The boom of a robot arm is a square aluminium tube, 100 mm outside with 4 mm walls and a 1 mm inside corner radius. At its elbow end a 10 mm cheek lies on each side, and both are clamped through the tube's walls. The thin walls can't take that clamping alone, so something must back them from inside at two stations 200 mm apart.

From the tube's centreline, cheeks and tube have M8 holes 30 mm above and below, on both sides. At one station a 16 mm camera bar is also held down on top, through M6 holes 16 mm either side of centre.

The elbow passes up to 3,350 N m into the tube through the two stations. A bundle of cables, the largest 8 mm, runs along the middle. Make one design for both stations: 24 a year.

Clamping a hollow tube means filling it locally. The rib is a block of 6061-T6, 91.6 mm square, which slides into the 92 mm tube with 0.2 mm a side. Its 3 mm corner radii stay clear of the tube's 1 mm inside corners.

The elbow's moment becomes a pair of forces: 3,350 / 0.2 = 16.8 kN at each rib, or 4.2 kN on each of its four M8 screws. The 30 mm length leaves 11 mm of metal on either side of an M8 thread, and the threads run nearly 18 mm deep.

A 44 mm bore carries the cables. The side threads sit 30 mm off centre and pass above and below it; the two M6 threads in the top end short of it.

Both ribs have the M6 threads, though only one uses them. At 24 a year a single milled part is simpler than two.

CAD program (OpenSCAD, mm):

```openscad
// Boom rib. The origin is on the elbow's axis, z up: the tube runs along y with its centreline at x = 0, z = 95, and the rib is drawn at the first station, y = 85.

$fn = 96;
eps = 0.01;

SIDES = [1, -1];  // right, left
M6_PITCH = 1;
M8_PITCH = 1.25;
BOOM_W = 100;
BOOM_WALL = 4;
BOOM_Z = 95;
HEAD_T = 10;
BOOM_RIB_Y = 85;
BOOM_RIB_T = 30;
BOOM_RIB_BORE = 60;
CAMERA_BAR_T = 16;
PLUG_W = BOOM_W - 2 * BOOM_WALL - 0.4;

// How much the screws pass before the thread
HEAD_GRIP = HEAD_T + BOOM_WALL + 0.2;
CAMERA_BAR_GRIP = CAMERA_BAR_T + BOOM_WALL + 0.2;
CAMERA_BAR_SINK = 6 + 0.5;


// A hole down from the origin, along -z
module hole(d, depth) {
    translate([0, 0, -depth])
        cylinder(d = d, h = depth + eps);
}

// A blind tapped hole: the thread, and the core drilled deeper
module tapped(size, pitch, depth) {
    hole(size, depth);
    hole(size - pitch, depth + 2.5 * pitch);
}

module profile() {
    difference() {
        offset(r = 3)
            square(PLUG_W - 2 * 3, center = true);
        circle(d = BOOM_RIB_BORE - 16);
    }
}

module rib() {
    difference() {
        translate([0, BOOM_RIB_Y, BOOM_Z])
            rotate([90, 0, 0])
                linear_extrude(height = BOOM_RIB_T, center = true)
                    profile();

        // Head bolts, from both sides
        for (s = SIDES, z = [-30, 30])
            translate([s * PLUG_W / 2, BOOM_RIB_Y, BOOM_Z + z])
                rotate([0, s * 90, 0])
                    tapped(8, M8_PITCH, 30 - HEAD_GRIP + 1.6 * M8_PITCH);

        // Camera bar bolts, from the top
        for (s = SIDES)
            translate([s * 16, BOOM_RIB_Y, BOOM_Z + PLUG_W / 2])
                tapped(6, M6_PITCH, CAMERA_BAR_SINK + 25 - CAMERA_BAR_GRIP + 1.6 * M6_PITCH);
    }
}

rib();
```
